- Carries the motor, two gear pins and a bearing in a small servo; 10,000 a year.
- Datum: output axis x = 0, y = 0; z = 0 on the case's ledge.
- Case recess: 37.5 × 17.5 mm, R1.6 corners, centred at x = −10. Four 2 mm screws pass at x = −27.6 and 7.6, y = ±7.6.
- Bearing at x = 0: 13 mm outside, flange 15 × 1, top at z = 2.9; 275 N radial.
- Motor below, x = −19.45: pilot 6 × 1 mm, M1.6 screws at y = ±5.5. Its 3.54 mm pinion reaches z = 4.9.
- Pin A, x = −10.75: 2.37 mm. Gears load it with 570 N at z = 9.9 and 202 N at z = 14.7; its top is supported. A 15.1 mm wheel runs on it from z = 3.4 to 4.6, meshing with the motor pinion.
- Pin B, x = −19.45: 1.5 mm, starting at z = 6. Its gear is hollow, 7.2 mm inside, up to z = 8.65. It meshes with two gears on pin A, which load it with 49 N at z = 5.9 and 202 N at z = 14.7; the pin's top is supported.
- Two M1.6 screws from below at x = −10.8, y = ±6.65 hold the part down.

Pin B stands directly above the motor pinion, so the plate needs a hollow tower. Die casting in A380 forms tower, plate and cored seats together. Stock of 0.4 mm is left where accuracy matters.

The plate is 3 mm thick. Its land is milled to 37.44 × 17.44 mm, 0.03 mm of play a side. The motor's seat, the bearing's 13 mm bore and both pins' holes are machined from below in one set-up with that land, because their spacing sets the gear mesh. Pin B's hole is reached through the pinion's bore. The shoulder under the bearing's flange faces up, so it is cut from above, as is the pad on pin A.

The tower is about 6.8 mm wide near its foot and tapers inside the 7.2 mm gear. A 4.4 mm bore clears the pinion, and a roof at z = 5.3 leaves metal up to 8.5 to grip pin B. One side is cut flat, so that the wheel on pin A can reach the pinion.

Pin A is pressed into a 2.35 mm hole. A raised pad at z = 3.3 lengthens its grip and is the wheel's thrust face, with 0.1 mm of float.

The part in build123d (millimetres):

```python
"""Gear deck. One metal plate seats the motor, both gear pins and the lower bearing."""

from math import radians, tan
from build123d import *

CASE_L = 40
CASE_W = 20
FRONT = 10                   # the case's front end, from the output axis
BACK = FRONT - CASE_L
MIDDLE = FRONT - CASE_L / 2
CORNER_IN = 2.4              # case screws, from both faces of each corner
CORNER_Y = CASE_W / 2 - CORNER_IN
CORNERS = [(x, y) for x in (BACK + CORNER_IN, FRONT - CORNER_IN) for y in (-CORNER_Y, CORNER_Y)]
REBATE_WALL = 1.25
REBATE_R = 1.6
BOARD_SCREWS = [(-10.8, y) for y in (-6.65, 6.65)]  # M1.6, from below: they hold the deck down
CLEAR_16 = 1.8
DECK_PLAY = 0.03
STAGES = [(0.3, 9, 49, 1.2), (0.3, 13, 45, 1.4), (0.3, 11, 47, 3), (0.5, 10, 33, 5.5)]
CENTRES = [m * (pinion + wheel) / 2 for m, pinion, wheel, _ in STAGES]
CENTRE_X = -CENTRES[3]       # pin A, the centre pin; the first wheel runs on it
SECOND_X = CENTRE_X - CENTRES[2]
MOTOR_X = CENTRE_X - CENTRES[0]
PRESS = 0.02
LIGHT_PRESS = 0.01
CLOSE_RUN = 0.03
FLOAT = 0.1
LEAD_IN, SEAT_LEAD = 0.3, 0.2
CENTRE_BORE = 2.4            # of the gears on pin A
CENTRE_PIN, SECOND_PIN = (CENTRE_BORE - CLOSE_RUN, 18.5), (1.5, 12)  # pressed into the deck; the first bends with 700 MPa in stall
PIN_SEATS = (CENTRE_PIN[0] - PRESS, SECOND_PIN[0] - LIGHT_PRESS)  # H7 in the deck; the centre pin is ground to h6, the second is sold as m6
DECK_Z, DECK_T = 0, 3        # the deck's underside is also the motor's face
DECK_TOP = DECK_Z + DECK_T
PAD_TOP = DECK_TOP + 0.3     # the first gear's thrust face
TOWER_TOP, TOWER_ROOF = 8.5, 5.3
LOWER_BEARING_TOP = DECK_TOP - FLOAT
CAST_DRAFT, CAST_STOCK, CAST_R = 3, 0.4, 0.4
DECK_LAND, DECK_STEP, DECK_NOTCH_R = 1.2, 0.3, 1.3  # the rim's milled land, the step above it, and the room round each case screw
PAD_D = 5
TOWER_D, TOWER_BORE, TOWER_PAD_D, TOWER_CUT = 6.8, 4.4, 4.2, 0.85
LOWER_BEARING = (5, 13, 4)
LOWER_FLANGE = (15, 1)
MOTOR_PILOT_D, MOTOR_PILOT_H, MOTOR_SCREW_Y = 6, 1, 5.5
MOTOR_SCREWS = [(MOTOR_X, side * MOTOR_SCREW_Y) for side in (-1, 1)]
level = Plane.XY.offset


def corner_sketch(z, r):
    """The four corners of the case, in to r beyond each case screw."""
    with BuildSketch(level(z)) as corners:
        with Locations(*[(x + (CORNER_IN if x > MIDDLE else -CORNER_IN), y + (CORNER_IN if y > 0 else -CORNER_IN)) for x, y in CORNERS]):
            RectangleRounded(2 * (r + CORNER_IN), 2 * (r + CORNER_IN), r)
    return corners.sketch


def deck_seat_sketch(z, play=0):
    """The case's recess for the deck, or with play what lies in it."""
    with BuildSketch(level(z)) as seat:
        with Locations((MIDDLE, 0)):
            RectangleRounded(CASE_L - 2 * (REBATE_WALL + play), CASE_W - 2 * (REBATE_WALL + play), REBATE_R - play)
    return seat.sketch


def deck_sketch(z, play, notch_r):
    return deck_seat_sketch(z, play) - corner_sketch(z, notch_r)


def boss_sketch(z, places, d):
    with BuildSketch(level(z)) as bosses:
        with Locations(*places):
            Circle(d / 2)
    return bosses.sketch


def section(*points):
    """Half a section of a round piece, from (diameter, height) points."""
    with BuildSketch(Plane.XZ) as half:
        with BuildLine():
            Polyline(*[(d / 2, z) for d, z in points], close=True)
        make_face()
    return half.sketch


def seat_section(x, d, mouth, floor):
    """Half a blind hole with a lead-in, on the upright axis at x."""
    inward = SEAT_LEAD if floor > mouth else -SEAT_LEAD
    return Pos(x, 0) * section((0, mouth), (d + 2 * SEAT_LEAD, mouth), (d, mouth + inward), (d, floor), (0, floor))


upright = lambda x: Axis((x, 0, 0), (0, 0, 1))
LOWER_SEAT_D, LOWER_SEAT_Z, FLANGE_ROOM_D = LOWER_BEARING[1] - LIGHT_PRESS, LOWER_BEARING_TOP - LOWER_FLANGE[1], LOWER_FLANGE[0] + 2 * FLOAT
MOTOR_SEAT_D, MOTOR_SEAT_DEPTH = MOTOR_PILOT_D + PRESS, MOTOR_PILOT_H + FLOAT


def deck_casting():
    """The deck as it leaves the die, with stock under it, round its land, in the bearing's seat and on both thrust faces."""
    parting, land_top, shoulder = DECK_Z - CAST_STOCK, DECK_Z + DECK_LAND, LOWER_SEAT_Z + CAST_STOCK
    with BuildPart() as casting:
        extrude(deck_sketch(parting, -CAST_STOCK, DECK_NOTCH_R), land_top - parting, taper=CAST_DRAFT)
        extrude(deck_sketch(land_top, DECK_STEP, DECK_NOTCH_R + DECK_STEP), DECK_TOP - land_top, taper=CAST_DRAFT)
        extrude(boss_sketch(DECK_TOP, [(CENTRE_X, 0)], PAD_D), PAD_TOP + CAST_STOCK - DECK_TOP, taper=10 * CAST_DRAFT)
        # Tower over the motor pinion, flat toward the first wheel, with a post for the second pin
        with BuildPart() as tower:
            extrude(boss_sketch(DECK_TOP, [(SECOND_X, 0)], TOWER_D), TOWER_TOP - LEAD_IN - DECK_TOP, taper=CAST_DRAFT)
            extrude(boss_sketch(DECK_TOP, [(SECOND_X, 0)], TOWER_D + 2 * CAST_R), CAST_R, taper=45 + CAST_DRAFT)
            split(bisect_by=Plane((SECOND_X + TOWER_CUT, 0, DECK_TOP), z_dir=(1, 0, tan(radians(CAST_DRAFT)))), keep=Keep.BOTTOM)
            extrude(boss_sketch(DECK_TOP, [(SECOND_X, 0)], TOWER_PAD_D), TOWER_TOP + CAST_STOCK - DECK_TOP, taper=CAST_DRAFT)
        # Cored holes: the bearing's seat with its flange's room, and the pinion's room
        extrude(boss_sketch(parting, [(0, 0)], LOWER_SEAT_D - 2 * CAST_STOCK), shoulder - parting, taper=2 * CAST_DRAFT, mode=Mode.SUBTRACT)
        extrude(boss_sketch(DECK_TOP, [(0, 0)], FLANGE_ROOM_D - 2 * CAST_STOCK), shoulder - DECK_TOP, taper=3 * CAST_DRAFT, mode=Mode.SUBTRACT)
        extrude(boss_sketch(parting, [(MOTOR_X, 0)], TOWER_BORE - 2 * CAST_STOCK), TOWER_ROOF - CAST_STOCK - parting, taper=2 * CAST_DRAFT, mode=Mode.SUBTRACT)
    return casting.part


with BuildPart() as deck:
    add(deck_casting())
    extrude(deck_seat_sketch(DECK_Z, DECK_PLAY), TOWER_TOP - DECK_Z, mode=Mode.INTERSECT)
    extrude(boss_sketch(PAD_TOP, [(CENTRE_X, 0)], PAD_D), CAST_STOCK, mode=Mode.SUBTRACT)
    revolve(section((0, DECK_Z), (LOWER_SEAT_D, DECK_Z), (LOWER_SEAT_D, LOWER_SEAT_Z - LEAD_IN), (LOWER_SEAT_D + 2 * LEAD_IN, LOWER_SEAT_Z),
                    (FLANGE_ROOM_D, LOWER_SEAT_Z), (FLANGE_ROOM_D, DECK_TOP), (0, DECK_TOP)), Axis.Z, mode=Mode.SUBTRACT)
    # The pinion's room opens through the tower's flat, under the post
    revolve(seat_section(MOTOR_X, MOTOR_SEAT_D, DECK_Z, DECK_Z + MOTOR_SEAT_DEPTH), upright(MOTOR_X), mode=Mode.SUBTRACT)
    extrude(boss_sketch(DECK_Z, [(MOTOR_X, 0)], TOWER_BORE), TOWER_ROOF - DECK_Z, mode=Mode.SUBTRACT)
    for x, d, mouth in zip((CENTRE_X, SECOND_X), PIN_SEATS, (PAD_TOP, TOWER_TOP)):
        revolve(seat_section(x, d, mouth, DECK_Z), upright(x), mode=Mode.SUBTRACT)
    for places, d in ((MOTOR_SCREWS, CLEAR_16), (BOARD_SCREWS, 1.6)):  # clearance holes; M1.6
        extrude(boss_sketch(DECK_Z, places, d), DECK_T, mode=Mode.SUBTRACT)

result = deck.part
```
